- Holds an adjusting screw that sets the distance between two ball-throwing wheels. The screw turns in this part but must not move along its axis.
- The part stands out from a flat steel side plate. Datum is the plate's face; the screw's axis runs parallel to it, 15 mm away. Below the part, a 6 mm thick slide runs on the same face; at the upper end of its travel it comes within 1 mm of the part's underside.
- The screw has an 8 mm shank and a 14 mm head that bears on top. A retaining clip sits 8.9 mm below the head's seat. Between part and clip lies a wave washer, 16 mm across, which needs about 0.9 mm of room.
- Load: 500 N along the screw, pulling the head down; 400 N comes from the squeezed ball and the rest from a hanging motor and wheel.
- Indoor use, with vibration. 600 are made each year.

The screw pulls 15 mm away from the plate, so the part is a short bracket in bending. A flat eye of 8 mm S235, 24 mm wide, has a section modulus of 256 mm³ at its root. The stress there is 500 × 15 / 256 = 29 MPa.

The 8 mm thickness also leaves the wave washer its 0.9 mm above the clip. The washer's spring then keeps the screw from turning by itself.

The outline is laser-cut, with a straight edge for the weld to the side plate. The weld is a fillet with a 3 mm throat along the top and both ends. None goes underneath, where a bead would stop the slide short. With the lower edge bearing on the plate, the top run alone takes 500 × 15 / 8 = 938 N on 24 × 3 = 72 mm², which is 13 MPa. The two outer corners are rounded by 8 mm. The hole is 8.2 mm, a running fit on the shank. It is drilled after welding, so that the weld's heat can't pull it out of line.

CAD program (build123d, mm):

```python
"""Gap lug."""

from build123d import *

SIDE_Y = 150
SLIDE_TAIL = 26
GAP_SCREW_Y = 135
GAP_LUG_T = 8


def holes(places, d):
    with BuildSketch() as circles, Locations(*places):
        Circle(d / 2)
    return circles.sketch


reach = SIDE_Y - GAP_SCREW_Y
d = 8.2
thickness = GAP_LUG_T

with BuildPart() as block:
    with BuildSketch() as outline:
        Rectangle(SLIDE_TAIL - 2, reach + 9, align=(Align.CENTER, Align.MIN))
        fillet(outline.vertices().group_by(Axis.Y)[-1], 8)
        add(holes([(0, reach)], d), mode=Mode.SUBTRACT)
    extrude(amount=thickness)

result = block.part
```
